- The part hangs a spinning-disc sprayer below the arm of a drone, and leads its cables.
- Datum: the floor of the sprayer's socket, on the stem's axis; z up, x outward along the arm.
- Both sockets are 28.25 mm in bore at their floors, and their draft widens them to 28.7 mm at the lower mouth and 29.1 mm at the upper. The upper bracket's plate is at z 143, and its socket reaches down to z 106.
- An M4 bolt crosses each socket along y, at z 12 and z 118.
- A 5 mm and a 2 mm cable enter from the +x side at z 93, through a grommet for a 14 mm hole, and run down inside.
- The sprayer weighs 0.5 kg. At 4 g this is 20 N in any direction, at a disc 90 mm below the datum.
- It is wetted by farm chemicals on every flight.
- Make 2,000 a year.

A straight hollow part between two round sockets is a piece of tube, so I saw it from stock and drill it; a mould would earn nothing here. It is 28 mm outside and 143 mm long, which seats it on both floors. 6061-T6, anodised, stands the spray.

The wall is 1.5 mm. The weakest place is the cable inlet, where a 14 mm hole takes out part of one wall. The lever from the disc is 90 + 93 = 183 mm, so 20 N gives 3.7 N m and about 8 MPa there, before the local rise at the hole's edge. A thinner wall would carry it too, but would dent more easily under the cross bolts.

The inlet goes through the +x wall only. The bolt holes are 4.5 mm and run right through, so the bolts hold the stem against both pulling out and turning.

The model, in CadQuery:

```python
"""Atomizer stem."""

from math import radians, tan
import cadquery as cq

CLEARANCE = {3: 3.4, 4: 4.5, 5: 5.5, 6: 6.6}
DRILL_POINT = 118
BASE_BOTTOM = -42
SPRAY_DROP = 248
STEM_D = 28
STEM_WALL = 1.5
STEM_INLET = 50
STEM_INLET_D = 14
HANGER_T = 3
HANGER_BOLT = 28
HOUSING_FLOOR = 60
HOUSING_BOLT = 72
STEM_LENGTH = SPRAY_DROP + BASE_BOTTOM - HANGER_T - HOUSING_FLOOR


def make_ring(bore, outside, height):
    """A plain round tube, standing on z = 0."""
    return cq.Workplane("XY").circle(outside / 2).circle(bore / 2).extrude(height)


def stem_holes():
    heights = (HOUSING_BOLT - HOUSING_FLOOR, STEM_LENGTH + HANGER_T - HANGER_BOLT)
    bolts = (
        cq.Workplane("XZ")
        .pushPoints([(0, z) for z in heights])
        .circle(CLEARANCE[4] / 2)
        .extrude(STEM_D, both=True)
    )

    # The drill point only just breaks through the wall, so its cone stays in the sides of the hole
    r, depth = STEM_INLET_D / 2, STEM_WALL + 2
    tip = depth + r / tan(radians(DRILL_POINT / 2))
    cable = (
        cq.Workplane("XZ", origin=(STEM_D / 2, 0, STEM_LENGTH - STEM_INLET))
        .polyline([(0.5, 0), (0.5, r), (-depth, r), (-tip, 0)])
        .close()
        .revolve(360, (0, 0), (1, 0))
    )
    return bolts, cable


def make_atomizer_stem():
    bolts, cable = stem_holes()
    return make_ring(STEM_D - 2 * STEM_WALL, STEM_D, STEM_LENGTH).cut(bolts).cut(cable)


result = make_atomizer_stem()
```
